- Holds three spindle drives and the swivelling base of one robot finger. 40 a year; modules stand 23 mm apart.
- Datum: the spread axis is y; z up, palm toward −y.
- Yoke: fills y = −10.5 to 13 and turns in two flanged bushes, 8 mm outside, whose flanges lie on y = −13 and 15.5. A tab on its rear, 3 mm wide from z = 7.2 to 9, must be stopped at ±21°.
- Drives: 10 mm bodies at (±5.5, −6) and (−5.5, 8.5), with M9 × 0.5 noses 2.5 mm long. They seat at z = −29.5 and enter from below.
- Sliders above them: 9.72 mm skirt, a 3.92 mm leg 7.6 mm off the drive's axis, and a 6 mm ear the same way, at 107°, 73° and −17° from x.
- Palm frame on y = 15.5: M2.5 at (x 6.5, z −18 and −33), 2 mm dowels at (1.5, −20) and (2, −30).
- Strap on y = −13: M2 at x = 0, z = −18 and −35.
- Slider stop, 3.2 mm across and 3 mm long, inside the front lug: its M2 screw passes through the lug at x = 0, z = −9.
- Ribbon clip: a 1.85 mm peg, glued 2.5 mm deep into the top face, z = −13, at (8.5, 11.5).
- Load: 200 N along each drive, 460 N down on the yoke.

Everything here hangs on bores that must line up, so I mill the housing from one block of 7075. Drive seats, threads and leg bores are cut in one set-up from below. The 9.8 mm skirt bores are wider than the drives' threads, so they come from above, and the skirt's 0.08 mm of play covers the change of set-up.

The body is 22 mm wide, which leaves 1 mm to the next module. Beside a front drive's seat the wall is then 11 − 5.5 − 5.05 = 0.45 mm. It is thin along one line only, and the thrust goes into the shoulder and thread.

Two lugs, 2.3 mm thick, carry the yoke. With half of 460 N on each, a bush presses its seat with 230 / (8 × 2) = 14 MPa. The rear lug rises into two horns whose flanks lean at 21°, so the tab lands flat on them. Small tapped holes take set screws that lock the drives, and grease plugs.

CAD program (CadQuery, mm):

```python
"""Finger housing."""

import math
import cadquery as cq

Y = cq.Vector(0, 1, 0)
Z = cq.Vector(0, 0, 1)
PIN_FREE = 2.03
PITCH = {1.6: 0.35, 2: 0.4, 2.5: 0.45, 3: 0.5, 6: 0.5, 9: 0.5}
CLEAR = {1.6: 1.8, 2: 2.2, 2.5: 2.7}
LEAD_IN = 0.3
EDGE_BREAK = 0.2
PIVOT_BUSH = 8
BOND = 0.02  # play for the retaining compound round a bush
PIVOT_SEAT = PIVOT_BUSH + BOND
SPREAD = (-20, 20)
OVERRUN = 1  # from the end of a range to its stop
HALF_WIDTH, FRONT, BACK, TOP, BOTTOM, CORNER, CORNER_BLEND = 11, -13, 15.5, -13, -37.5, 3.5, 1.5
LUG, LUG_RADIUS = 2.3, 6.4
HORN_TOP, HORN_FLOOR, HORN_RADIUS = 7.5, 5.6, 1.1  # the rear lug's horns stop the spread
DRIVE_X, FRONT_ROW, REAR_ROW, EAR_SKEW = 5.5, -6, 8.5, 17
DRIVES = {  # place, and the way that the slider's ear points
    "right": (cq.Vector(DRIVE_X, FRONT_ROW, 0), 90 + EAR_SKEW),
    "left": (cq.Vector(-DRIVE_X, FRONT_ROW, 0), 90 - EAR_SKEW),
    "rear": (cq.Vector(-DRIVE_X, REAR_ROW, 0), -EAR_SKEW),
}
SIDE_NOTCH = 6
LOCK_Z, GREASE_Z, GREASE_THREAD, STOP_Z = -35.7, -16.8, 2.5, -9
STRAP_HOLES = (-18, -35)
FRAME_SCREWS = ((6.5, -18), (6.5, -33))  # x, z
FRAME_DOWELS = ((1.5, -20), (2, -30))
DRIVE_D = 10
DRIVE_END = -59.5
ENCODER_LONG, MOTOR_LONG, STAGES_LONG = 4, 20, 6
NOSE_D, NOSE_LONG, NOSE_RUN_OUT = 9, 2.5, 0.8  # the nose is the outer ring of the screw's four-point bearing
DRIVE_FACE = DRIVE_END + ENCODER_LONG + MOTOR_LONG + STAGES_LONG
NOSE_END, DRIVE_SEAT = DRIVE_FACE + NOSE_LONG, DRIVE_D + 0.1
SLIDER_BORE = 9.8
SLIDER_ROOM = 10.4
EAR_WIDE, EAR_END, EAR_ROOM, EAR_BLEND = 6, 6.6, 0.15, 6
LEG_AT = 7.6
LEG_BORE = 4
TAB_HALF = 1.5
RIBBON_WAY = (8.5, -5.2)
CLIP_SEAT = 1.9
CLIP_FOOT = 4
HOUSING_CLIP = (RIBBON_WAY[0], 11.5, TOP + 1.5)


def polar(radius, angle):
    return cq.Vector(radius * math.cos(math.radians(angle)), radius * math.sin(math.radians(angle)), 0)


def hole(at, way, d, deep, lead=0):
    """A round hole from at, with a 45 degree lead-in or countersink."""
    at = cq.Vector(at)
    tool = cq.Workplane(cq.Plane(at, normal=way)).circle(d / 2).extrude(deep)
    if lead:
        tool = tool.union(cq.Workplane(obj=cq.Solid.makeCone(d / 2 + lead, d / 2, lead, at, way)))
    return tool


def tapped(at, way, d, deep):
    """A blind thread; its core hole goes two pitches further."""
    return hole(at, way, d, deep).union(hole(at, way, d - PITCH[d], deep + 2 * PITCH[d]))


def reamed(at, way, d, deep):
    """A blind dowel hole; its drilled hole goes a little further."""
    return hole(at, way, d, deep, LEAD_IN).union(hole(at, way, round(d - 0.2, 1), deep + 0.6))


def keyhole(body, ear, tall):
    """A slider's way: the round body, and the ear along +x."""
    return (
        cq.Workplane("XY")
        .circle(body / 2)
        .extrude(tall)
        .union(cq.Workplane("XY").center(EAR_END / 2, 0).slot2D(EAR_END + ear, ear).extrude(tall))
        .edges("|Z")
        .edges("<X")
        .fillet(EAR_BLEND)
    )


def drive_ways(body):
    """From below: each drive's seat and thread, and the reamed bore for its slider's leg. From above: the bore for the skirt, and the room for the ear."""
    slider_way = keyhole(SLIDER_BORE, EAR_WIDE + 2 * EAR_ROOM, TOP - NOSE_END)
    for at, ear in DRIVES.values():
        body = (
            body.cut(hole(at + Z * BOTTOM, Z, DRIVE_SEAT, DRIVE_FACE - BOTTOM))
            .cut(hole(at + Z * DRIVE_FACE, Z, NOSE_D, NOSE_LONG + NOSE_RUN_OUT))
            .cut(hole(at + polar(LEG_AT, ear) + Z * BOTTOM, Z, LEG_BORE, NOSE_END - BOTTOM))
            .cut(slider_way.rotate((0, 0, 0), (0, 0, 1), ear).translate(at + Z * NOSE_END))
            .cut(hole(at + Z * TOP, -Z, SLIDER_BORE - 2 * EDGE_BREAK, 1, 2 * EDGE_BREAK))
            .cut(hole(at + Z * TOP, Z, SLIDER_ROOM, HORN_TOP - TOP))
        )
    return body


def frame_holes(body):
    for x, z in FRAME_SCREWS:
        body = body.cut(tapped((x, BACK, z), -Y, 2.5, 6.3))
    for x, z in FRAME_DOWELS:
        body = body.cut(reamed((x, BACK, z), -Y, PIN_FREE, 2.6))
    return body


def horn_flank(z):
    """How far from the middle the side of the yoke's tab lies at this height, with the spread at its stop."""
    way = polar(1, SPREAD[1] + OVERRUN)
    return (TAB_HALF + z * way.y) / way.x


housing = (
    cq.Workplane("XY", origin=(-HALF_WIDTH, FRONT, BOTTOM))
    .box(2 * HALF_WIDTH, BACK - FRONT, TOP - BOTTOM, centered=False)
    .edges("|Z")
    .edges("<X or <Y")
    .chamfer(CORNER)
    .edges("|Z")
    .edges("not (>X and >Y)")
    .fillet(CORNER_BLEND)
)

front_lug = (
    cq.Workplane("XZ", origin=(0, FRONT, 0))
    .moveTo(-LUG_RADIUS, TOP)
    .lineTo(LUG_RADIUS, TOP)
    .lineTo(LUG_RADIUS, 0)
    .threePointArc((0, LUG_RADIUS), (-LUG_RADIUS, 0))
    .close()
    .extrude(-LUG)
)
rear_lug = (
    cq.Workplane("XZ", origin=(0, BACK, 0))
    .polyline([
        (-LUG_RADIUS, TOP),
        (LUG_RADIUS, TOP),
        (LUG_RADIUS, HORN_TOP),
        (horn_flank(HORN_TOP), HORN_TOP),
        (horn_flank(HORN_FLOOR), HORN_FLOOR),
        (-horn_flank(HORN_FLOOR), HORN_FLOOR),
        (-horn_flank(HORN_TOP), HORN_TOP),
        (-LUG_RADIUS, HORN_TOP),
    ])
    .close()
    .extrude(LUG)
    .edges("|Y")
    .edges(">>Z[-2]")
    .fillet(HORN_RADIUS)
)
housing = housing.union(front_lug).union(rear_lug)

housing = housing.cut(hole(Y * FRONT, Y, PIVOT_SEAT, LUG, LEAD_IN))
housing = housing.cut(hole(Y * BACK, -Y, PIVOT_SEAT, LUG, LEAD_IN))
housing = drive_ways(housing)
housing = housing.cut(
    cq.Workplane("XY", origin=(-HALF_WIDTH, REAR_ROW - SIDE_NOTCH / 2, BOTTOM))
    .box(HALF_WIDTH - DRIVE_X, SIDE_NOTCH, DRIVE_FACE - BOTTOM, centered=False)
)
housing = frame_holes(housing)
for x in (-DRIVE_X, DRIVE_X):
    housing = housing.cut(hole((x, FRONT, LOCK_Z), Y, 2, FRONT_ROW - FRONT))
    housing = housing.cut(hole((x, FRONT, GREASE_Z), Y, GREASE_THREAD, FRONT_ROW - FRONT))
housing = housing.cut(hole((-DRIVE_X, BACK, LOCK_Z), -Y, 2, BACK - REAR_ROW))
housing = housing.cut(hole((0, FRONT, STOP_Z), Y, CLEAR[2], LUG))
for z in STRAP_HOLES:
    housing = housing.cut(tapped((0, FRONT, z), Y, 2, 2.8))
housing = housing.cut(hole(HOUSING_CLIP, -Z, CLIP_SEAT, CLIP_FOOT))

result = housing
```
